The handle of a pipe cutter is an open channel at its rear, and this block closes it and takes the feed screw's thrust.

Datum: the block's front face and the screw's axis.
- Channel: 17.3 mm wide, roof 9.5 mm above the axis, open below.
- Screw journal 7.95 mm, turning by hand under grease.
- A steel thrust washer, 8 x 14 x 1 mm, bears on the front face.
- A circlip on the screw starts 8.1 mm behind the front face.
- The frame has cross holes for 3 mm pins, 4 mm behind the front face and 6.5 mm above and below the axis.
- A knob skirt turns round the outside, its bore 29.2 mm at the block's rear face.
- Thrust toward the rear: 1,000 N in use, 2,300 N when the screw is wrung against its stop.
- Quantity: 50,000 a year.

The screw turns in this block and pushes on it, so I make it of sintered bronze and need no separate bush. A plain outline with one hole suits pressing. Only the bore is reamed, to 8.00 mm, and the pin holes are drilled afterwards, because powder cannot be pressed round cross holes.

The section is 17.2 x 18.9 mm, which leaves 0.1 mm in the channel's width and 0.05 mm under its roof. The length of 8 mm ends just short of the circlip.

At 2,300 N the two pins bear on 2 x 3 x 17.2 mm, or about 22 MPa, and the washer loads the front face about as lightly. The thin places are the 1 mm webs between the bore and the pin holes. They follow from the pin positions, and I would watch them when the pins are driven in.

The part in FreeCAD (millimetres):

```python
"""End block."""

import FreeCAD as App
import Part
from FreeCAD import Vector

FEED_Y = 11.5  # axis of feed screw and knob
OPEN = 25.8
SPIGOT_D = 28.5
GUIDE_W = 17.3
EYE_X = 68.5
EYE_L = 8
SCREW_D = 8
COLLAR_X = EYE_X + EYE_L + OPEN
COLLAR_L = 2
THRUST_T = 1
BLOCK_X, BLOCK_L, BLOCK_TOP, BLOCK_PLAY = COLLAR_X + COLLAR_L + THRUST_T, 8, 21, 0.1
BLOCK_PIN_D, BLOCK_PIN_AT = 3, [(BLOCK_X + BLOCK_L / 2, FEED_Y + side * 6.5) for side in (1, -1)]  # ISO 8752


def block_blank():
    width = GUIDE_W - BLOCK_PLAY
    height = 2 * (BLOCK_TOP - FEED_Y) - BLOCK_PLAY
    blank = Part.makeBox(width, height, BLOCK_L, Vector(-width / 2, -height / 2, 0))
    upright = [e for e in blank.Edges if e.BoundBox.ZLength > BLOCK_L / 2]
    return blank.makeFillet(0.8, upright)


pins = [
    Part.makeCylinder(
        BLOCK_PIN_D / 2,
        SPIGOT_D,
        Vector(-SPIGOT_D / 2, y - FEED_Y, x - BLOCK_X),
        Vector(1, 0, 0),
    )
    for x, y in BLOCK_PIN_AT
]

screw_hole = Part.makeCylinder(SCREW_D / 2, BLOCK_L + 2, Vector(0, 0, -1))
block = block_blank().cut([screw_hole] + pins)

result = block
Part.show(result)
```
